Inside a robot's elbow a small servo motor drives the forearm's roll by belt. It needs a mount that also sets the belt's tension.

Datum: the roll axis, with x along it from the elbow axis (the reducer is on the minus side), y sideways and z up.
- Mounting face: a web at y = 21.5, facing the axis. It has M4 threads at x = ±9, z = -7. Two 4 mm pins at x = 0, z = +1 and z = -31 stand out 2.5 mm.
- Motor: flange at x = -22, shaft toward the reducer, axis at y = -4.5, z = -32.6. Pilot 30 mm, four M3 on a 46 mm circle at 45°. Mass 0.56 kg.
- The motor must move 1.5 mm up and down with its shaft parallel to the roll axis.
- A cable tube with a mouth 22 mm across lies on the roll axis. The harness loops back past the minus-y side and must not touch the reducer's pulley, 28 mm across, which starts at x = -25.5. Six M3 button heads on a 20.5 mm circle stand out 1.65 mm from that end.
- Below the motor the housing's inner wall is round, 47.5 mm in radius about the elbow axis, which lies at x = 0, z = -14.
- Belt pull 32 N at peak. 600 a year.

Web and motor flange stand square to each other, so the simplest mount is an angle: 3.04 mm DC01 sheet, laser cut and bent once, then zinc plated. With 32 N of belt pull and a 0.56 kg motor, stiffness matters more than strength, and the bend is 28 mm long.

The leg lies on the web with two slots for the M4 screws, 3 mm of travel in all. Screws in slots alone would let the motor tilt as the belt is tightened. So two more slots, milled to 4.03 mm, slide on the pins. The pins are 32 mm apart, and that little play keeps the shaft parallel.

The face has a 30.3 mm hole for the motor's pilot and four tapped M3 holes. Its upper edge is cut away 15 mm below the roll axis, so the cable tube passes and the heads of the pulley's screws, which reach 13.1 mm from the axis, turn clear. With the motor at the top of its travel, where the belt is fitted, the edge is 13.5 mm below the axis and clears the heads by 0.4 mm; cut 0.5 mm higher, it would be only 13.0 mm below and the heads could catch on it. 2.4 mm of sheet is left above the pilot's hole. On the minus-y side a horn rises past the axis and stands between the looping harness and the pulley.

The lower edge lies 52 mm below the roll axis and clears the housing's wall by 0.7 mm with the motor fully down. An edge 1 mm lower would meet the wall when the motor is 1.36 mm down, 0.14 mm short of its travel. Below the lower motor screws 1.7 mm of sheet is left.

CAD program (CadQuery, mm):

```python
"""J4 motor bracket. Its horn keeps the harness off the reducer's pulley.

The origin lies on the elbow axis (J3), 14 below the roll axis (J4): z here is the brief's z + 14.
"""

import math
import cadquery as cq

ROLL_OFFSET = 14  # J3 to the J4 axis
SLIP = 0.03
CLEAR = {3: 3.4, 4: 4.5, 5: 5.5, 8: 9}
SHEET = 3.04
MOTOR_PILOT, MOTOR_PCD, MOTOR_SCREW = 30, 46, 3
BELT_PITCH, BELT_TEETH, DRIVER, DRIVEN = 3, 49, 24, 30


def pitch_r(teeth):
    return teeth * BELT_PITCH / (2 * math.pi)


def centres():
    """The distance between the shafts at which a belt is taut."""
    r1, r2 = pitch_r(DRIVER), pitch_r(DRIVEN)
    half = (BELT_TEETH * BELT_PITCH - math.pi * (r1 + r2)) / 4
    return half + math.sqrt(half**2 - (r2 - r1) ** 2 / 2)


J3_WEB = 21.5
BRACKET_SCREWS = [(-9, 7), (9, 7)]
GUIDE_PIN, GUIDE_PINS = (4, 10), [(0, 15), (0, -17)]  # the bracket slides on these, which keep the motor's shaft parallel to J4
J4_MOTOR_X, J4_MOTOR_Y = -22, -4.5
J4_MOTOR = (J4_MOTOR_Y, ROLL_OFFSET - math.sqrt(centres() ** 2 - J4_MOTOR_Y**2))
SLOT_TRAVEL = 3

BEND_R, BEND_Z = 2.66, (-26, 2)
BEND_X, BEND_Y = J4_MOTOR_X + BEND_R, J3_WEB - SHEET - BEND_R
# Over the motor's whole travel the face's upper edge (-1) clears the pulley's screws, and its lower edge (-38) the housing's wall
BRACKET_FACE = [(BEND_Y, BEND_Z[1]), (9, BEND_Z[1]), (7, -1), (-9, -1), (-15, 7), (-15, 20), (-12, 25.5), (-21, 25.5), (-25.5, 21), (-25.5, -36), (-23.5, -38), (15.5, -38), (15.5, -30), (12, -28), (12, BEND_Z[0]), (BEND_Y, BEND_Z[0])]
BRACKET_LEG = [(BEND_X, BEND_Z[0]), (7, BEND_Z[0]), (15, -17), (15, 13.5), (6, 22), (-6, 22), (-15, 13.5), (-15, BEND_Z[1]), (BEND_X, BEND_Z[1])]

face = (
    cq.Workplane("YZ", origin=(J4_MOTOR_X, 0, 0))
    .polyline(BRACKET_FACE).close()
    .center(*J4_MOTOR)
    .circle(MOTOR_PILOT / 2 + 0.15)
    .polarArray(MOTOR_PCD / 2, 45, 360, 4)
    .circle(MOTOR_SCREW / 2)  # motor screws
    .extrude(-SHEET)
)

outer, k = BEND_R + SHEET, math.sqrt(0.5)
bend = (
    cq.Workplane("XY", origin=(BEND_X, BEND_Y, BEND_Z[0]))
    .moveTo(-BEND_R, 0)
    .lineTo(-outer, 0)
    .threePointArc((-outer * k, outer * k), (0, outer))
    .lineTo(0, BEND_R)
    .threePointArc((-BEND_R * k, BEND_R * k), (-BEND_R, 0))
    .close()
    .extrude(BEND_Z[1] - BEND_Z[0])
)

guide_width = GUIDE_PIN[0] + SLIP
leg = (
    cq.Workplane("XZ", origin=(0, J3_WEB, 0))
    .polyline(BRACKET_LEG).close()
    .pushPoints(BRACKET_SCREWS)
    .slot2D(SLOT_TRAVEL + CLEAR[4], CLEAR[4], 90)
    .pushPoints(GUIDE_PINS)
    .slot2D(SLOT_TRAVEL + guide_width, guide_width, 90)  # guide slots
    .extrude(SHEET)
)

result = face.union(bend).union(leg)
```
